- Swinging cutter for a robotic mower, which cuts grass and folds back from stones.
- Hangs on a screw with a shoulder 5 mm in diameter and 1.3 mm long, between a flat disc and the screw's head. It must turn freely there.
- Pivot 76 mm from the main disc's axis, at 2,800 rpm. The tip must reach a radius of 100 mm.
- The same blade serves a smaller disc: pivot at 36 mm, 3,500 rpm, tip at 60 mm.
- It swings all the way round. The nearest obstacle, a wall under the main disc, stands 29 mm from the pivot.
- Owners replace it themselves, so it should last long and cost little.
- Wet grass, sand, sometimes a stone.
- Nine per mower, 540,000 a year, plus spares.

An edge that stays sharp in wet grass calls for a stainless steel that hardens: grade 420. The blade is pierced and blanked from 0.7 mm strip, hardened, then ground. At this volume a die pays off quickly.

It measures 36 × 19 mm and has two holes, 12 mm apart. The tip lies 24 mm from the pivot, which gives both cutting circles. Swung round, its corners reach about 26 mm, so it passes the wall.

Both long edges are ground at 20° from below. With two holes, the owner can turn the blade end for end and bring the unused edge to the front, which doubles its life.

The holes are 5.2 mm, so the blade swings on the 5 mm shoulder, with 0.6 mm of free height. It weighs about 3 g and pulls on its screw with some 22 N at 2,800 rpm.

The part in CadQuery (millimetres):

```python
"""Blade."""

import math
import cadquery as cq

BLADE = (36, 19, 0.7)
BLADE_HOLE = 5.2
BLADE_PITCH = 12
SIDE = "YZ"


def tan(degrees):
    return math.tan(math.radians(degrees))


length, width, thick = BLADE
blade = (
    cq.Workplane("XY", origin=(BLADE_PITCH / 2, 0, 0))
    .box(length, width, thick, centered=(True, True, False))
    .edges("|Z")
    .fillet(0.5)
    .faces(">Z")
    .workplane(origin=(0, 0, 0))
    .pushPoints([(0, 0), (BLADE_PITCH, 0)])
    .hole(BLADE_HOLE)
)

# Both long edges are ground, from below
for side in (1, -1):
    blade = blade.cut(
        cq.Workplane(SIDE)
        .polyline([
            (side * width / 2, thick),
            (side * width / 2, -0.1),
            (side * (width / 2 - (thick + 0.1) / tan(20)), -0.1),
        ])
        .close()
        .extrude(length, both=True)
    )

result = blade
```
